Each toy robot runs on two of these driven wheels, so we need 400,000 a year. The wheel turns freely on a fixed 2 mm steel pin, greased, at about 480 rpm.

All lengths run along the pin from the inner face of the driving gear. That gear has module 0.5, 32 teeth, 20° and a profile shift of −0.3. It is 2.8 mm wide, and its axis is 14 mm from the pin. The housing's inner wall is at −0.3 mm and the cover at 9.2 mm. Up to 2.8 mm the wheel runs in a round trough of 14.2 mm.

A rubber tyre, 20 mm outside, 15.9 mm bore and 3.9 mm wide, must sit between 4.3 and 8.2 mm. It has two opposite grooves in its bore, 1.6 mm wide and 0.6 mm deep. The wheel carries 0.7 N and passes up to 25 N mm. The mould may have two slides.

Gear and wheel are one piece, so no joint between them has to carry the 25 N mm. The 14 mm centre distance calls for 24 teeth. They are 13.2 mm across the tips and run 0.5 mm clear in the trough. At the 6 mm pitch radius the tooth force is 4.2 N.

Acetal runs well on a greased steel pin, so the 2.14 mm bore needs no bush. The bore is 9 mm long and keeps the wheel from wobbling.

The rim is 16.4 mm across, so the tyre is stretched by 3 % and grips. Two flanges hold it sideways. The larger is 18.6 mm and leaves 0.7 mm of rubber standing out. Two keys fill the tyre's grooves and stop it slipping round.

Injection moulding forms the teeth in the core. The tyre's groove is an undercut and takes the two slides.

The part in FreeCAD (millimetres):

```python
"""Wheel."""

import math
import FreeCAD as App
import Part
from FreeCAD import Vector

PIN_DRAFT = 0.6  # degrees, on bosses and in wells


def polar(r, angle):
    return Vector(r * math.cos(math.radians(angle)), r * math.sin(math.radians(angle)), 0)


MODULE = 0.5
SHIFT = 0.3
BACKLASH = 0.06
WHEEL_Z = 24
AXLE_D = 2
RUN = 0.2  # end play between the wheel and the cover
SLIP = 0.14  # play of the greased wheel on its pin
IDLER_X = 12.1
PACK_X = 21.3


def rise(length, angle=PIN_DRAFT):
    return abs(length) * math.tan(math.radians(angle))


def post(d, start, end):
    """A round boss or well, d across at its end and wider by the draft at its start."""
    return Part.makeCone(d / 2 + rise(end - start), d / 2, abs(end - start), Vector(0, 0, start), Vector(0, 0, end - start))


def bore(d, start, end, lead):
    """A pin hole from its mouth at start, with a lead-in chamfer."""
    hole = Part.makeCylinder(d / 2, end - start, Vector(0, 0, start))
    return hole.fuse(Part.makeCone(d / 2 + lead, d / 2, lead, Vector(0, 0, start)))


def teeth(count, shift, addendum=1, backlash=BACKLASH):
    """An involute gear's face, with a tooth on +x."""
    pitch, angle = MODULE * count / 2, math.radians(20)
    base, root, tip = pitch * math.cos(angle), pitch + MODULE * (shift - 1.25), pitch + MODULE * (shift + addendum)
    thick = MODULE * (math.pi / 2 + 2 * shift * math.tan(angle)) - backlash

    def half(r):
        roll = math.acos(min(base / r, 1))
        return math.degrees(thick / (2 * pitch) + math.tan(angle) - angle - math.tan(roll) + roll)

    low = max(base, root + 0.12)
    radii = (low, (low + tip) / 2, tip)
    edges = []
    for k in range(count):
        a = 360 * k / count
        up, down = ([polar(r, a + side * half(r)) for r in radii] for side in (-1, 1))
        feet = [polar(root, a + turn + side * (half(low) + math.degrees(0.06 / root)))
                for turn, side in ((0, -1), (0, 1), (360 / count, -1))]
        edges += [
            Part.makeLine(feet[0], up[0]),
            Part.Arc(*up).toShape(),
            Part.makeLine(up[2], down[2]),
            Part.Arc(*down[::-1]).toShape(),
            Part.makeLine(down[0], feet[1]),
            Part.makeLine(feet[1], feet[2]),
        ]
    return Part.Face(Part.Wire(edges))


RIM_D = 16.4
WHEEL_TEETH_W, TYRE_Z = 3.5, (4.3, 8.2)  # along the wheel from the inner face of its gear
FLANGE_D, TYRE_KEY = (17.8, 18.6), (1.6, 0.6)  # the tyre lies between two flanges; two keys, so wide and high, turn it


def tyre_key(angle, r):
    wide, high = TYRE_KEY
    points = [(r - 0.4, -wide / 2 - 0.1), (r + high, -wide / 2), (r + high, wide / 2), (r - 0.4, wide / 2 + 0.1)]
    profile = Part.makePolygon([Vector(x, y, TYRE_Z[0]) for x, y in points + points[:1]])
    key = Part.Face(profile).extrude(Vector(0, 0, TYRE_Z[1] - TYRE_Z[0]))
    return key.rotated(Vector(0, 0, 0), Vector(0, 0, 1), angle)


def make_wheel():
    wide = PACK_X - RUN - IDLER_X
    gear = teeth(WHEEL_Z, SHIFT, 0.9).extrude(Vector(0, 0, WHEEL_TEETH_W))

    # web, hub, and the rim with its flanges
    inner, outer, rim = FLANGE_D[0] / 2, FLANGE_D[1] / 2, RIM_D / 2
    points = [
        (0, WHEEL_TEETH_W), (inner, WHEEL_TEETH_W), (inner, TYRE_Z[0]), (rim, TYRE_Z[0]),
        (rim, TYRE_Z[1]), (outer, TYRE_Z[1]), (outer, wide), (rim - 1.1, wide),
        (rim - 1.2, WHEEL_TEETH_W + 1.2), (2.25, WHEEL_TEETH_W + 1.2), (2.15, wide), (0, wide),
    ]
    profile = Part.makePolygon([Vector(x, 0, z) for x, z in points + points[:1]])
    body = Part.Face(profile).revolve(Vector(0, 0, 0), Vector(0, 0, 1), 360)

    wheel = gear.multiFuse([body] + [tyre_key(a, rim) for a in (0, 180)]).removeSplitter()
    wheel = wheel.cut(bore(AXLE_D + SLIP, 0, wide, 0.2))
    wheel = wheel.cut(post(8.4, -1, WHEEL_TEETH_W - 0.2).cut(post(4.4, WHEEL_TEETH_W + 1, -2)))
    return wheel.removeSplitter()


result = make_wheel()
Part.show(result)
```
